- A soft rear bumper for a 113 kg robot: it must press a safety switch when touched, then give way further while the robot stops from 0.15 m/s, in 7 to 9 mm depending on grip.
- Mounting face: a steel bar 35 high and 524 long. Its corners are rounded by 4, so it is flat over 27.
- On its middle lies an aluminium rail 384 long, 29 wide and 4.5 high. Its two outer noses stand 1.7 off the bar, and its trough is 18 wide outside.
- The trough holds a ribbon switch 14 wide and 384 long, whose top is 4.5 off the bar. It closes at 5 N on a point.
- A flat wall across the whole width must trip it below 150 N.
- Sun, rain, paint splashes.
- 150 a year.

EPDM stands up to sun and water, and compression moulding suits a long hollow strip at this volume.

The section is 19 mm deep with a 2.5 mm wall. Its face is crowned by 2.5 mm, so the middle meets an obstacle first. Inside, a 3 mm rib points at the switch and stops 0.5 mm short of it. A plain rib would press the whole ribbon at once, so only pips touch it, 6 mm long and 30 apart. Sixteen pips at 5 N need 80 N, plus what the rubber takes. I expect 8 mm of further fold, which has to be tested. It falls short of the longest stop, so on slippery grass the robot must reverse more slowly.

Two 2 mm lips turn inward under the rail's noses, which squeeze them by 0.3 mm. Beads 3 mm thick stop them from pulling out. The outer walls stand over the bar's rounded corners, 0.3 to 4 mm clear of the steel, so the fold has to be tested on the real bar. The ends taper over 27 mm, where their wall thins to 2.1 mm, and the last 10 mm are solid and can be bonded to the bar.

The taper is short so that the rib can reach far out. Over a switch of 384 mm the last pip would stop 79 mm short of each tip, and a leg that meets the bumper there might not press the switch. I have therefore asked the designers of rail and switch to lengthen both to 470 mm, and drawn the rib to suit. Until both are longer, this edge must not be fitted: its two outermost pips at each end would lie beyond the switch, and the last one on it would end 94 mm from the tip. The rail also needs a further stud 15 mm from each end, and the bar a hole for it: the outermost studs stand 165 mm from the middle, and would leave 70 mm of the longer rail loose. The last pip ends 34 mm from the tip. Whether a leg that meets only those 34 mm presses the switch has to be tested.

The model, in build123d:

```python
"""Rear edge. Hollow rubber with a rib that presses the ribbon switch, and then folds for 8 more."""

from build123d import *

EDGE_WALL = 2.5
EDGE_CROWN = 2.5
EDGE_RIB, RIB_GAP, RIB_PIP, PIP_PITCH = 3, 0.5, (6, 1), 30  # only pips on the rib touch the switch, with 5 N each, so that even a wall trips it under 150 N
EDGE_LIP = 2
EDGE_BEAD = (3, 2.5)
EDGE_OPENING = 20
EDGE_RAIL_T = 1.5
REAR_BAR_X, REAR_BAR_SIZE, REAR_BAR_HALF, REAR_EDGE_X, REAR_TAPER = 731, (20, 35), 262, 770, 27  # a short taper, so that the last pip ends 34 from the tip
REAR_HOLLOW_HALF, TAIL_END = 252, REAR_BAR_X + REAR_BAR_SIZE[0]  # TAIL_END is the bar's rear face, on which the edge lies
RIBBON = (3, 14)


def outline(points, radius=0):
    """A closed outline; a third number rounds that corner, radius all others."""
    with BuildSketch() as flat:
        with BuildLine():
            Polyline(*[p[:2] for p in points], close=True)
        make_face()
        for point in points:
            if r := point[2] if len(point) > 2 else radius:
                fillet(flat.vertices().sort_by_distance((*point[:2], 0))[0], r)
    face = flat.sketch.face()
    return face if face.normal_at().Z > 0 else -face


def edge_section(depth, height, hollow=False):
    """x runs out from the steel, y up: an edge's crowned outside, or its hollow, which opens between the beaded lips."""
    wall, (bead, bead_w), mouth = EDGE_WALL * hollow, EDGE_BEAD, EDGE_OPENING / 2
    crest, half = depth - wall, height / 2 - wall
    corner = (crest - EDGE_CROWN * (2 * half / height) ** 2, half)
    upper = [(0, mouth), (bead, mouth), (bead, mouth + bead_w), (EDGE_LIP, mouth + bead_w), (EDGE_LIP, half), corner] if hollow else [(0, half), corner]
    lower = [(x, -y) for x, y in reversed(upper)]
    with BuildSketch() as profile:
        with BuildLine():
            Polyline(*lower, *upper)
            ThreePointArc(corner, (crest, 0), lower[0])
        make_face()
        fillet(profile.vertices().group_by(Axis.X)[-1], 1)
    return profile.sketch.face()


def edge_rib(depth, ribbon):
    """x runs out from the steel, y along a ribbon switch of that length."""
    (pip_l, pip_h), pips, tip = RIB_PIP, ribbon // PIP_PITCH + 1, EDGE_RAIL_T + RIBBON[0] + RIB_GAP
    with BuildPart() as ridge:
        with BuildSketch():
            with Locations((tip + pip_h, 0)):
                Rectangle(depth - EDGE_WALL / 2 - tip - pip_h, (pips - 1) * PIP_PITCH + pip_l, align=(Align.MIN, Align.CENTER))
                with GridLocations(0, PIP_PITCH, 1, pips):
                    Rectangle(2 * pip_h, pip_l)
        extrude(amount=EDGE_RIB / 2, both=True)
    return ridge.part


REAR_EDGE_FROM = TAIL_END
REAR_RIBBON_L = 2 * (REAR_BAR_HALF - REAR_TAPER)
REAR_EDGE_T = REAR_EDGE_X - REAR_EDGE_FROM


def rear_edge_body(hollow=False):
    """From the middle of the bar's face; it tapers toward both ends."""
    half = [(0, REAR_BAR_HALF), (EDGE_LIP, REAR_BAR_HALF), (REAR_EDGE_T, REAR_BAR_HALF - REAR_TAPER, 40)]
    with BuildPart() as body:
        extrude(Plane.XZ * edge_section(REAR_EDGE_T, REAR_BAR_SIZE[1], hollow), amount=REAR_HOLLOW_HALF if hollow else REAR_BAR_HALF, both=True)
        plan = outline(half + [(x, -y, *r) for x, y, *r in reversed(half)])
        extrude(Pos(-EDGE_WALL * hollow, 0) * plan, amount=REAR_BAR_SIZE[1], both=True, mode=Mode.INTERSECT)
    return body.part


with BuildPart() as edge:
    add(rear_edge_body())
    add(rear_edge_body(hollow=True), mode=Mode.SUBTRACT)
    add(edge_rib(REAR_EDGE_T, REAR_RIBBON_L))

result = edge.part
```
